A floor tom of 5 kg stands on three of these, at -52.5, 52.5 and 180 degrees round it. Heights are from the drum's lower end. A clamp with 9.7 mm bores grips each one, upright, from 76 to 131 mm, 219.5 mm from the drum's axis. The rim is 412.5 mm up, at 208.5 mm radius. It must be set 550 to 700 mm above the floor, and 60 N on it must not tip the drum. Each foot carries up to 150 N; its rubber tip covers 16 mm of straight end and adds 5 mm. For transport the part is put in upside down, clear of the floor, and must stay within 280 mm of the axis and 550 mm of height. We need 15,000 a year.

Straight, these would let the drum tip at 43 N. A crank of 83 mm turned outward puts the feet at 302.5 mm radius and raises that to 88 N. In the case, the crank is turned to run beside the drum.

The crank bends the rod with 150 x 83 = 12,450 N mm. In 9 mm S355 steel this is 174 MPa, about half of yield. The rod is cut, bent twice at 15 mm radius and chromed.

The straight part is 393 mm to the corner and the whole 481 mm high. With both ends of the clamp filled, the rim reaches about 765 mm. At 486 mm the upper end comes level with the rim. The last 23.5 mm is upright again, which leaves 16 mm straight for the rubber.

Both ends have a 1 mm chamfer to enter bores easily. A centre spot supports the rod while its first 120 mm is knurled; the knurl is drawn plain.

CAD program (CadQuery, mm):

```python
"""Leg, drawn upside down as for transport: z = 0 is its straight end, and the foot's end is up."""

from math import cos, radians, sin, tan
import cadquery as cq

LEG_D, LEG_STRAIGHT, LEG_SPLAY, LEG_ANGLE, LEG_TIP, LEG_BEND = 9, 393, 83, 52, 23.5, 15
LEG_RISE = LEG_SPLAY / tan(radians(LEG_ANGLE))
LEG_L = LEG_STRAIGHT + LEG_RISE + LEG_TIP
LEG_CHAMFER = 1
CENTRE_D = 3  # a spot for the tailstock while it is knurled

# from each corner of the path to the ends of its bend
SETBACK = LEG_BEND * tan(radians(LEG_ANGLE / 2))
DX, DZ = SETBACK * sin(radians(LEG_ANGLE)), SETBACK * cos(radians(LEG_ANGLE))

path = (
    cq.Workplane("XZ")
    .moveTo(0, 0)
    .lineTo(0, LEG_STRAIGHT - SETBACK)
    .tangentArcPoint((DX, LEG_STRAIGHT + DZ), relative=False)
    .lineTo(LEG_SPLAY - DX, LEG_STRAIGHT + LEG_RISE - DZ)
    .tangentArcPoint((LEG_SPLAY, LEG_STRAIGHT + LEG_RISE + SETBACK), relative=False)
    .lineTo(LEG_SPLAY, LEG_L)
)

leg = (
    cq.Workplane("XY")
    .circle(LEG_D / 2)
    .sweep(path)
    .faces("<Z or >Z")
    .edges()
    .chamfer(LEG_CHAMFER)
    .cut(cq.Workplane(obj=cq.Solid.makeCone(CENTRE_D / 2, 0, CENTRE_D / 2)))
)

result = leg
```
